This door closes the front or rear of a laser cutter's cabinet. One person must be able to lift it off.

From the middle of the sill and the frame's front face:
- Opening 1800 x 335 mm.
- Sill holes of 9 mm at 0 and ±735 mm, 13.7 mm behind the face, carry the door on 6 mm press-in pins.
- Snap-in latches, 90 x 26 mm, sit above each hole at 280 mm. Their 6 mm bolts rise into the frame 12.2 mm behind the face.
- Stops under the frame's head stand 26.2 mm behind the face. A pot magnet reaches 25 mm forward from one of them, at -68 mm, 293 mm high.
- Cooling air passes at ±420 mm, 165 mm high; a 92 mm square fan opening lies behind one place. Fingers must stay out.
- 400 a year.

A wide, light door that a magnet can hold suggests a steel pan. I cut 1.2 mm DC01 by laser and fold all four edges back to 26.2 mm. The flanges stiffen the 1797 mm width, and the upper one meets the stops just as the magnet touches the inside of the face. The door weighs under 7 kg.

It is 332 mm high. That leaves 3 mm above for tilting it in, and 1.5 mm at each side. The lower flange has 6 mm holes for the pins, 13.7 mm back. The upper flange is notched 8 mm wide over each latch, so the bolts pass through.

Each vent is three rings of 8 mm slots round a 10 mm eye, 96 mm across, which suits the fan opening. Crossed bars 4 mm wide hold the rings. The slots are too narrow for a finger, yet each vent opens about 42 cm². Powder coating finishes it.

CAD program (FreeCAD, mm):

```python
"""End door, drawn lying on its outer face: y is the height above the sill, z the depth behind the frame's front face."""

import FreeCAD as App
import Part
from FreeCAD import Vector
import math

SIDES = (-1, 1)  # left and right
SHEET = 1.2
COVER_RADIUS = 3
BAY, POST = 900, 80  # half the clear width between the sides
BASE_Z = 105
FLOOR_Z, HEAD_RAIL_Z = BASE_Z + POST, 520
DOOR_FLANGE, DOOR_GAP, DOOR_TOP_GAP = 25, 1.5, 3
DOOR_DEPTH, DOOR_PIN_IN = SHEET + DOOR_FLANGE, SHEET + DOOR_FLANGE / 2
DOOR_PIN_D = 6
BOLT_NOTCH = 8
LATCH, LATCH_DROP = (90, 26), 55
END_LATCH_X = (-735, 0, 735)
VENT_X, VENT_Z, VENT_RINGS, VENT_SLOT, VENT_EYE = 420, 350, (16, 30, 44), 8, 10
UP = Vector(0, 0, 1)
BACK = Vector(0, 1, 0)

END_DOOR_H = HEAD_RAIL_Z - FLOOR_Z


def fold_flange(a, b, depth, t, r):
    """A flange folded up along the edge from a to b, with the flat face to its left; it stops t short of each corner."""
    way = (b - a).normalize()
    out = way.cross(UP)
    start = a + way * t

    def at(x, z):
        return start + out * x + UP * z

    outer = r + t
    s = math.sqrt(0.5)
    section = Part.Wire([
        Part.Arc(at(0, 0), at(outer * s, outer - outer * s), at(outer, outer)).toShape(),
        Part.LineSegment(at(outer, outer), at(outer, depth)).toShape(),
        Part.LineSegment(at(outer, depth), at(r, depth)).toShape(),
        Part.LineSegment(at(r, depth), at(r, outer)).toShape(),
        Part.Arc(at(r, outer), at(r * s, outer - r * s), at(0, t)).toShape(),
        Part.LineSegment(at(0, t), at(0, 0)).toShape(),
    ])
    return Part.Face(section).extrude(way * ((b - a).Length - 2 * t))


def fold_pan(w, h, depth, t, r):
    """A flat face with a flange folded up along each edge; the corners stay open by a relief."""
    x, low, high = w / 2 - r - t, r + t, h - r - t
    corners = [Vector(-x, low, 0), Vector(x, low, 0), Vector(x, high, 0), Vector(-x, high, 0)]
    flat = Part.makeBox(2 * x, high - low, t, corners[0])
    flanges = [fold_flange(a, b, depth, t, r) for a, b in zip(corners, corners[1:] + corners[:1])]
    return flat.multiFuse(flanges).removeSplitter()


door = fold_pan(2 * (BAY - DOOR_GAP), END_DOOR_H - DOOR_TOP_GAP, DOOR_DEPTH, SHEET, COVER_RADIUS)

cuts = []
for x in END_LATCH_X:
    # latch opening
    cuts.append(Part.makeBox(LATCH[0], LATCH[1], 2 * SHEET,
                             Vector(x - LATCH[0] / 2, END_DOOR_H - LATCH_DROP - LATCH[1] / 2, -SHEET)))
    # bolt notch in the top flange
    cuts.append(Part.makeBox(BOLT_NOTCH, 4 * SHEET, DOOR_DEPTH,
                             Vector(x - BOLT_NOTCH / 2, END_DOOR_H - DOOR_TOP_GAP - 2 * SHEET, DOOR_PIN_IN - 6)))
    # pin hole in the bottom flange
    cuts.append(Part.makeCylinder(DOOR_PIN_D / 2, SHEET, Vector(x, 0, DOOR_PIN_IN), BACK))

# vents: rings of slots, parted by two diagonal webs, around an eye
web = 3 * VENT_RINGS[-1]
webs = [Part.makeBox(web, 4, SHEET, Vector(-web / 2, -2, 0)),
        Part.makeBox(4, web, SHEET, Vector(-2, -web / 2, 0))]
for s in SIDES:
    centre = Vector(s * VENT_X, VENT_Z - FLOOR_Z, 0)
    for r in VENT_RINGS:
        ring = Part.makeCylinder(r + VENT_SLOT / 2, SHEET).cut(Part.makeCylinder(r - VENT_SLOT / 2, SHEET))
        slots = ring.cut(webs).rotated(Vector(0, 0, 0), UP, 45).translated(centre)
        cuts.extend(slots.Solids)
    cuts.append(Part.makeCylinder(VENT_EYE / 2, SHEET, centre))

result = door.cut(cuts).removeSplitter()
Part.show(result)
```
